- Upright at the back of an indoor robot. It passes the rear castor's load into the frame and props up the tail plate.
- Heights are from the underside of the castor's beam, on the robot's centre line.
- Castor beam: 30 wide, 60 high, butts on the rear face. It has M8 threads in its end at heights 15 and 45.
- Rear rail: 30 × 30, crosses the front face at height 69, with a 6.6 mm hole on the centre line and a bracket to each side of the post.
- Tail plate: underside at 134, with a 9 mm hole over the post.
- Distance sensor: on the rear face, 4.5 mm holes at heights 84 and 124.
- Load: 310 N upward, 79 behind the rear face.
- The castor turns underneath, up to 16 below the datum.
- 50 a year, dry indoor use.

Every face of this post has something fixed to it: a rail in front, brackets at both sides, a beam and a sensor behind. Slotted 30 × 30 profile in 6063 offers a slot on each face, so rail, brackets and sensor need no holes in the post.

It is sawn to 134 mm, from the beam's underside to the tail plate, and so stays above the castor. The core is tapped M8 at the top, 22 mm deep, for the tail plate's screw.

The beam's moment is 310 × 0.079 = 24.5 N m, too much to leave to slot nuts. Two M8 screws pass right through the post into the beam's end. Their 14 mm counterbores go 9 mm deep, to the floor of the front slot, so that the heads bear on the core and not on the slot's lips. They also end up below the surface.

The lower screw is 45 mm from the edge about which the beam tips, and sees about 24.5 / 0.045 = 545 N.

CAD program (FreeCAD, mm):

```python
"""Centre post."""

import FreeCAD as App
import Part
from FreeCAD import Vector

X, Z = Vector(1, 0, 0), Vector(0, 0, 1)
SIDES = (-1, 1)
TAP_DRILL = {3: 2.5, 4: 3.3, 5: 4.2, 6: 5, 8: 6.8, 12: 10.2}
CLEAR = {3: 3.4, 4: 4.5, 5: 5.5, 6: 6.6, 8: 9}
BIG, SMALL = 30, 20
opening, lip, width, wall, depth = 8.2, 2.1, 16.5, 5.3, 9
CORE = 8  # the thread that the core takes
CORE_DEPTH = 22
PROFILE_R = 1.5
CORNER_HOLE, CORNER_IN = 3.4, 3.4
HEAD_ROOM, HEAD_SINK = 14, depth  # a counterbore to the slot's floor, so that a screw bears on the core
PLATE = 3
FLOOR_Z = 45
POST_L = 160
FRAME_Z = FLOOR_Z + PLATE
UPPER_Z = FRAME_Z + POST_L + BIG / 2
BEAM_Z = 154
TOP_Z = UPPER_Z + BIG / 2 + SMALL / 2
DECK_Z = TOP_Z + SMALL / 2


def bore(start, way, d, depth):
    """A round hole to take out of the piece."""
    return Part.makeCylinder(d / 2, depth, start, way)


def profile(cell, length):
    """A bar with a slot in each side, along z."""
    floor = width / 2 - (depth - wall)
    half = [(opening / 2, 1), (opening / 2, -lip), (width / 2, -lip), (width / 2, -wall), (floor, -depth)]
    points = [Vector(x, cell / 2 + y, 0) for x, y in [(-x, y) for x, y in half] + half[::-1]]
    slot = Part.Face(Part.makePolygon(points + points[:1])).extrude(Z * length)

    body = Part.makeBox(cell, cell, length, Vector(-cell / 2, -cell / 2, 0))
    corners = [e for e in body.Edges if abs(e.BoundBox.ZLength - length) < 0.01]
    body = body.makeFillet(PROFILE_R, corners)

    cuts = [slot.rotated(Vector(0, 0, 0), Z, angle) for angle in (0, 90, 180, 270)]
    cuts.append(bore(Vector(0, 0, 0), Z, TAP_DRILL[CORE], length))
    at = cell / 2 - CORNER_IN
    cuts += [bore(Vector(a * at, b * at, 0), Z, CORNER_HOLE, length) for a in SIDES for b in SIDES]
    return body.cut(cuts)


length = DECK_Z - BEAM_Z + BIG
across = [(BIG / 2, 8), (1.5 * BIG, 8)]

piece = profile(BIG, length)
piece = piece.cut(bore(Vector(0, 0, length), -Z, CORE, CORE_DEPTH))
for z, m in across:
    start = Vector(-BIG / 2, 0, z)
    piece = piece.cut(bore(start, X, CLEAR[m], BIG))
    piece = piece.cut(bore(start, X, HEAD_ROOM, HEAD_SINK))

result = piece.removeSplitter()
Part.show(result)
```
